The fixed core of a small outrunner motor on a drone's arm: it carries the wound stator and both shaft bearings. Heights are from its flat mounting face. Below it, four M2 screws come up on a 10 mm square, their tips reaching 2.7 mm, round a hollow locating spigot 8.8 mm across and 0.6 mm high. The bearings are 2 × 5 × 2.5 mm; the upper one's top is at 8.5 mm and the lower one's underside at 1.1 mm, with a 4 mm clip and washer beneath it. The stator has a 7 mm bore and is 3.35 mm high, with its underside at 4.7 mm and its winding down to 3.3 mm. Three 1.1 mm leads go down 6.8 mm from the axis. The rotor's rim turns above 3.8 mm. Loads are 1.6 N of thrust, 22 mN·m of torque and 8 N down in a drop. We need 8,000 a year.

Both bearings must share one axis with the stator, so the base is a turned piece. Aluminium 6061 is light, takes threads and leads the winding's heat down to the flange.

The bearing seats are 4.99 mm for a light press. Between them the bore is 4.2 mm, a shoulder that touches only the outer rings. The post is 6.94 mm across, which leaves a film of glue under the stator and nearly 1 mm of wall round the upper bearing. An 8.4 mm collar sets the stator's height.

The flange is 19 mm across and 3 mm thick: enough for seven turns of M2 thread, and still 0.3 mm below the winding. A recess in the mounting face, 9 mm wide and 1.1 mm deep, centres on the spigot and houses clip and washer. Four notches of 3.6 mm radius make the flange a cross. The leads need one; with four, the base fits at any quarter turn.

CAD program (OpenSCAD, mm):

```openscad
// Motor base.

$fn = 96;
eps = 0.01;

M2 = 2;
CLAMP_SCREW = 5;  // screws from the motor's axis, along x and along y
PILOT_D = 9;
BASE_D = 19;
BASE_T = 3;
BASE_H = 8.5;
BASE_RECESS = 1.1;
BASE_NOTCH_R = 3.6;
BASE_NOTCH_AT = 9.3;
COLLAR_D = 8.4;
STACK_Z = 4.7;
BEARING_D = 5;
BEARING_W = 2.5;
SEAT_PRESS = 0.01;
SEAT_D = BEARING_D - SEAT_PRESS;
BASE_BORE = 4.2;
BEARING_ZS = [BASE_RECESS, BASE_H - BEARING_W];
STATOR_BORE = 7;
GLUE_PLAY = 0.06;
EDGE = 0.3;  // lead-in and broken edge of the turned pieces

seat = SEAT_D / 2;
bore = BASE_BORE / 2;
post = (STATOR_BORE - GLUE_PLAY) / 2;
low = BEARING_ZS[0] + BEARING_W;
high = BEARING_ZS[1];

// The (radius, z) outline, turned about the z axis.
module turned_base() {
    rotate_extrude()
        polygon([
            [PILOT_D / 2, 0],
            [BASE_D / 2 - EDGE, 0],
            [BASE_D / 2, EDGE],
            [BASE_D / 2, BASE_T - EDGE],
            [BASE_D / 2 - EDGE, BASE_T],
            [COLLAR_D / 2, BASE_T],
            [COLLAR_D / 2, STACK_Z],
            [post, STACK_Z],
            [post, BASE_H - EDGE],
            [post - EDGE, BASE_H],
            [seat + EDGE, BASE_H],
            [seat, BASE_H - EDGE],
            [seat, high],
            [bore, high],
            [bore, low],
            [seat, low],
            [seat, BASE_RECESS + EDGE],
            [seat + EDGE, BASE_RECESS],
            [PILOT_D / 2, BASE_RECESS]
        ]);
}

module flange_cut(r) {
    translate([0, 0, -eps])
        cylinder(r = r, h = BASE_T + 2 * eps);
}

difference() {
    turned_base();

    for (a = [0 : 90 : 270])
        rotate([0, 0, a])
            translate([BASE_NOTCH_AT, 0, 0])
                flange_cut(BASE_NOTCH_R);

    for (x = [-CLAMP_SCREW, CLAMP_SCREW], y = [-CLAMP_SCREW, CLAMP_SCREW])
        translate([x, y, 0])
            flange_cut(M2 / 2);
}
```
